The last tail link of our robot fish narrows toward the tail fin. You have its lower plate, which carries the bottom pivot.

Take distances from the joint axis, forward positive, and depths from the plate's upper face.

- In plan the link tapers from 40 wide at +16 to 9 wide at -68.
- A closed aluminium pivot cup, 19.8 across, sits on the axis and reaches 10.5 deep. Round it runs a waist 16.5 across and 4.2 high, centred 5 deep, for whatever keeps the cup in.
- A hollow post stands on the plate from -36 to -68. Its foot reaches 1 deep.
- The tail fin's root ends 14 deep at the rear edge.

A blocked fin puts about 10 N sideways on the joint. Water presses with 0.03 MPa. The link should weigh about what it displaces. Five a year are needed.

The plate has to hold a metal cup securely and still be light in water. I mill it from acrylic, 14 thick, so its underside meets the end of the fin's root.

The cup's bore is 20 across, which leaves a 0.1 mm bond line all round, and 3.5 mm of acrylic under it. The bond isn't trusted alone. Two M4 threads enter square to the flanks, 5 below the upper face, and their screws reach into the cup's waist. Each has about 6.8 mm of thread.

Behind the cup I hollow the plate from below, 11 deep, with 3 mm walls. A rebate 1.5 wide and 2 deep takes a cemented lid, which leaves about 5.4 ml of air. The hollow starts 3 mm behind the bore, so the cup's seat stays whole.

A 1 mm step locates the post.

The model, in build123d:

```python
"""Wedge bottom. The joint axis is x = y = 0, x runs forward, and the plate's upper face lies at z = 37."""

import math
from build123d import *

STEP = 1  # depth of the steps that locate bonded pieces
PLATE_FRONT = 16
SPINE_REAR = -69
FRAME_NEAR, FRAME_FAR = -16, 18  # the cut for the post's step runs from one to the other, past both flanks
FLOAT_R = 4.4
WEDGE_FRONT_W, WEDGE_REAR_W, WEDGE_REAR = 40, 9, -68
WEDGE_BOTTOM = 23
WEDGE_FLOOR = 37
POST_FRONT = -36
WEDGE_SCREW_Z = 32
HOLLOW_X = (-51, -13)
HOLLOW_WALL = 3
HOLLOW_DEPTH = 11
LID_LAP = 1.5
LID_T = 2
PIVOT_H = 9
PIVOT_FOOT = 1.5
CUP_D = 20
PZ = (0, 0, 1)
NZ = (0, 0, -1)
SIDES = (-1, 1)
UP = (Align.CENTER, Align.CENTER, Align.MIN)


def facing(at, z_dir, x_dir=None):
    """The place of a piece whose z points along z_dir."""
    return Plane(origin=at, x_dir=x_dir, z_dir=z_dir).location


def drilled(places, way, d, depth):
    """Holes from these points along way."""
    for at in places:
        with Locations(facing(at, way)):
            Cylinder(d / 2, depth, align=UP, mode=Mode.SUBTRACT)


def outline(points):
    with BuildSketch() as sketch:
        with BuildLine():
            Polyline(*points, close=True)
        make_face()
    return sketch.sketch


def window(x0, y0, x1, y1, r=0):
    with BuildSketch() as sketch:
        with Locations(((x0 + x1) / 2, (y0 + y1) / 2)):
            Rectangle(x1 - x0, y1 - y0)
        if r:
            fillet(sketch.vertices(), r)
    return sketch.sketch


def level(sketch, z0, z1, mode=Mode.ADD):
    """Extrudes a plan view from z0 to z1."""
    extrude(Plane.XY.offset(z0) * sketch, amount=z1 - z0, dir=PZ, mode=mode)


def plate_outline(front=PLATE_FRONT):
    return window(SPINE_REAR, FRAME_NEAR, front, FRAME_FAR)


def wedge_half(x):
    """Half the width of the last link at x."""
    return (WEDGE_REAR_W + (WEDGE_FRONT_W - WEDGE_REAR_W) * (x - WEDGE_REAR) / (PLATE_FRONT - WEDGE_REAR)) / 2


def wedge_outline(front=PLATE_FRONT):
    return outline([(front, -wedge_half(front)), (front, wedge_half(front)), (WEDGE_REAR, WEDGE_REAR_W / 2), (WEDGE_REAR, -WEDGE_REAR_W / 2)])


def wedge_hollow(rear, front, wall, r=FLOAT_R):
    """A plan view that keeps wall inside the last link's flanks."""
    with BuildSketch() as sketch:
        Polygon(*[(x, s * (wedge_half(x) - wall)) for x, s in ((front, -1), (front, 1), (rear, 1), (rear, -1))], align=None)
        fillet(sketch.vertices(), r)
    return sketch.sketch


def bottom_hollow(out=0.0):
    return wedge_hollow(HOLLOW_X[0] - out, HOLLOW_X[1] + out, HOLLOW_WALL - out, FLOAT_R + out)


WEDGE_ANGLE = math.atan(wedge_half(1) - wedge_half(0))
WEDGE_NORMALS = [Vector(-math.sin(WEDGE_ANGLE), s * math.cos(WEDGE_ANGLE), 0) for s in SIDES]

with BuildPart() as part:
    level(wedge_outline(), WEDGE_BOTTOM, WEDGE_FLOOR)
    level(plate_outline(POST_FRONT), WEDGE_FLOOR - STEP, WEDGE_FLOOR, Mode.SUBTRACT)
    level(bottom_hollow(), WEDGE_BOTTOM, WEDGE_BOTTOM + HOLLOW_DEPTH, Mode.SUBTRACT)
    level(bottom_hollow(LID_LAP), WEDGE_BOTTOM, WEDGE_BOTTOM + LID_T, Mode.SUBTRACT)
    drilled([(0, 0, WEDGE_FLOOR)], NZ, CUP_D, PIVOT_H + PIVOT_FOOT)
    for way in WEDGE_NORMALS:
        drilled([(0, 0, WEDGE_SCREW_Z)], way, 4, WEDGE_FRONT_W / 2)

result = part.part
```
